A small camera on a dry tilting carrier is turned by a servo through spur teeth of module 0.8, and this is the driven wheel, 100 a year. Its 40-tooth mate is aluminium, 2 mm wide, with its axis 35.3 mm away, and the servo can put 0.6 N m on it at a stall, though the camera itself needs less than 0.05 N m. The wheel is screwed to the carrier's end face by three M2.5 screws at 11 mm radius, must centre on a 16 mm ball bearing that stands 1.5 mm out of that face and keep its outer ring in, clear the 8 mm axle, and end within 4 mm of the face, where a fixed wall stands.

With 48 teeth the pitch radii add up to 35.2 mm, which leaves 0.1 mm at the given centres. I choose acetal: it runs dry and quietly against aluminium. The blank is turned, hobbed and drilled in a jig.

The wheel is 3 mm thick, 1 mm clear of the wall. A recess 16.05 mm across and 1.6 mm deep drops over the bearing and centres the teeth on the axis the carrier really turns about. The remaining 1.4 mm web, open to 13.6 mm, keeps the outer ring in and doesn't touch the inner one. The screws are countersunk, so nothing stands out towards the wall.

In use the teeth carry about 0.05 / 0.0192 = 3 N. A stall puts 0.6 / 0.016 = 38 N on 2 mm of face, roughly 60 MPa or more at the root. That is close to acetal's strength, so the servo mustn't be left pushing against a stop. Teeth are 0.16 mm thin to run freely when warm; the cost is some play.

The model, in CadQuery:

```python
"""Tilt gear. Centred on the carrier's bearing, whose outer ring it shuts in. z = 0 is the side towards the fixed wall; the carrier's end face lies at z = 3."""

import math
import cadquery as cq

CLEAR = {2: 2.4, 2.5: 2.9, 3: 3.4, 4: 4.5, 5: 5.5, 8: 9}
SINK = 2.24  # ISO 10642 head, in diameters
BEARING_OD = 16
BEARING_W = 5
BEARING_Z = 16
BEARING_LIP = 13.6
MODULE = 0.8
GEAR_TEETH = 48
GEAR_W = 3
GEAR_Z = -22.5
BACKLASH = 0.16
GEAR_SCREW_R = 11


def sin(angle):
    return math.sin(math.radians(angle))


def cos(angle):
    return math.cos(math.radians(angle))


def tan(angle):
    return math.tan(math.radians(angle))


def involute_teeth(teeth):
    """A spur gear's outline, 20 degrees, with a tooth on +x."""
    pitch = MODULE * teeth / 2
    base, tip, root = pitch * cos(20), pitch + MODULE, pitch - 1.25 * MODULE

    def half_angle(radius):
        roll = math.acos(min(base / radius, 1))
        return 90 / teeth + math.degrees(tan(20) - math.radians(20) - math.tan(roll) + roll - BACKLASH / 2 / pitch)

    def point(radius, side, tooth):
        angle = 360 * tooth / teeth + side * half_angle(radius)
        return radius * cos(angle), radius * sin(angle)

    sketch = cq.Workplane("XY").moveTo(*point(root, -1, 0))
    for k in range(teeth):
        sketch = (
            sketch.threePointArc(point(pitch, -1, k), point(tip, -1, k))
            .lineTo(*point(tip, 1, k))
            .threePointArc(point(pitch, 1, k), point(root, 1, k))
            .lineTo(*point(root, -1, k + 1))
        )
    return sketch.close()


gear = (
    involute_teeth(GEAR_TEETH)
    .extrude(GEAR_W)
    .faces(">Z")
    .workplane(origin=(0, 0, 0))
    .cboreHole(BEARING_LIP, BEARING_OD + 0.05, BEARING_Z + BEARING_W + GEAR_Z + GEAR_W + 0.1)
    .faces("<Z")
    .workplane(origin=(0, 0, 0))
    .polarArray(GEAR_SCREW_R, 0, 360, 3)
    .cskHole(CLEAR[2.5], SINK * 2.5, 90)
)

result = gear
```
